Technicians reach a wafer robot through a door in its clean enclosure. This part is the door's outer skin; a separate frame behind it, 4 thick, from 144 to 629 across and from 200 to 1,468 up, gives the stiffness.

Datum: floor, left end of the wall, seen from outside.
- Left: a jamb lip from 114 to 138, set back 1.5 from the wall's face.
- Right: hinge axis at 663, standing 7 in front, with hinges at heights 260 and 1,290. Their leaves are welded to the skin's face, from 652 to 660. At 100° their stops, 80 high, press on it from 645 to 652. Behind the skin, a post's leg starts at 636, set back 1.5 from the wall's face.
- Above: the next panel starts at 1,530. The skin may start 20 above the floor.
- A viewing pane, 257 to 545 across and 777 to 1,368 up, is bonded behind with a lap of at least 5.
- A snap-in latch for a 20 mm hole sits at (173, 883).
- Filtered air must leave low down, through at least 80 cm².
- Opened by hand to 100°. 60 a year.

Since the frame stiffens it, the skin can be a flat sheet: steel DC01, 1.5 thick. That is also the depth of the jamb's step, so the shut door lies flush with the wall. It is laser-cut with no bends and powder-coated after welding.

On its own, the skin is too weak beside the hinges, past the frame's edge at 629. A push of 50 N at the latch of the fully open door bends it at the stops with 50 × (645 − 173) = 23,600 N·mm. Over two stops 80 high that is 23,600 / (160 × 1.5² / 6), about 390 MPa, and DC01 yields at 280 or less. So the frame's designer is asked for a tongue behind each hinge, 100 high and reaching to 661, and the post's designer for a notch for each in the post's leg, 110 high and reaching to 663. No door is made until both pieces have them. Each tongue is welded to the skin along its end at 661, where their edges are flush, since the hinge's leaf, pulling against the stop, would lift the skin off a loose one. In the frame's 4 mm, the same push gives about 55 MPa. The model below draws only the skin.

It runs from 116 to 661 across, which laps the jamb by 22 and ends 2 short of the hinge axis. In height it runs from 26 to 1,524, 6 under the next panel.

The window is 272 × 575, leaving 8 all round for the pane's bond. Eight round-ended slots of 22.5 × 55 let the air out: about 90 cm² together. They end at 170, so the frame, which starts at 200, doesn't cover them. The latch snaps into its 20 mm hole.

The model, in CadQuery:

```python
"""Service door."""

import math
import cadquery as cq

PANEL = 1.5
DEVICE_HOLE = 20

SKIRT_Z = 20
REAR_WALL, PORT_WALL, HALF_LENGTH, REAR_HALF, BEVEL_X = 1240, 2070, 1182, 540, 1490
SEAM_Z = 1528
FRONT_PLAN = [(REAR_WALL, -REAR_HALF), (BEVEL_X, -HALF_LENGTH), (PORT_WALL, -HALF_LENGTH), (PORT_WALL, HALF_LENGTH), (BEVEL_X, HALF_LENGTH), (REAR_WALL, REAR_HALF)]
WIDTHS = [math.dist(a, b) for a, b in zip(FRONT_PLAN, FRONT_PLAN[1:] + FRONT_PLAN[:1])]
LOWER = (SKIRT_Z, SEAM_Z - 2)
DOOR_LEFT = 116
DOOR_WINDOW = (265, 537, 785, 1360)
DOOR_VENT = (232, 538, 115, 170)
DOOR_LATCH_AT = (173, 883)
DOOR_HINGE_X = WIDTHS[0] - 26
VENT_COLUMNS, VENT_WEB = 8, 18


def block(x0, x1, y0, y1, z0, z1, r):
    """A plate with rounded corners."""
    return (
        cq.Workplane("XY", origin=((x0 + x1) / 2, (y0 + y1) / 2, z0))
        .rect(x1 - x0, y1 - y0)
        .extrude(z1 - z0)
        .edges("|Z")
        .fillet(r)
    )


# Its right edge is flush with the ends of the frame's tongues, which are welded to it there.
door = block(DOOR_LEFT, DOOR_HINGE_X - 2, LOWER[0] + 6, LOWER[1] - 2, -PANEL, 0, 3)
window = block(*DOOR_WINDOW, -4, 1, 4)

# A field of round-ended slots with webs between them.
u0, u1, v0, v1 = DOOR_VENT
pitch = (u1 - u0 + VENT_WEB) / VENT_COLUMNS
vent = (
    cq.Workplane("XY", origin=((u0 + u1) / 2, (v0 + v1) / 2, -4))
    .rarray(pitch, 1, VENT_COLUMNS, 1)
    .slot2D(v1 - v0, pitch - VENT_WEB, 90)
    .extrude(5)
)

latch = cq.Workplane("XY", origin=(*DOOR_LATCH_AT, -4)).circle(DEVICE_HOLE / 2).extrude(5)

result = door.cut(window).cut(vent).cut(latch)
```
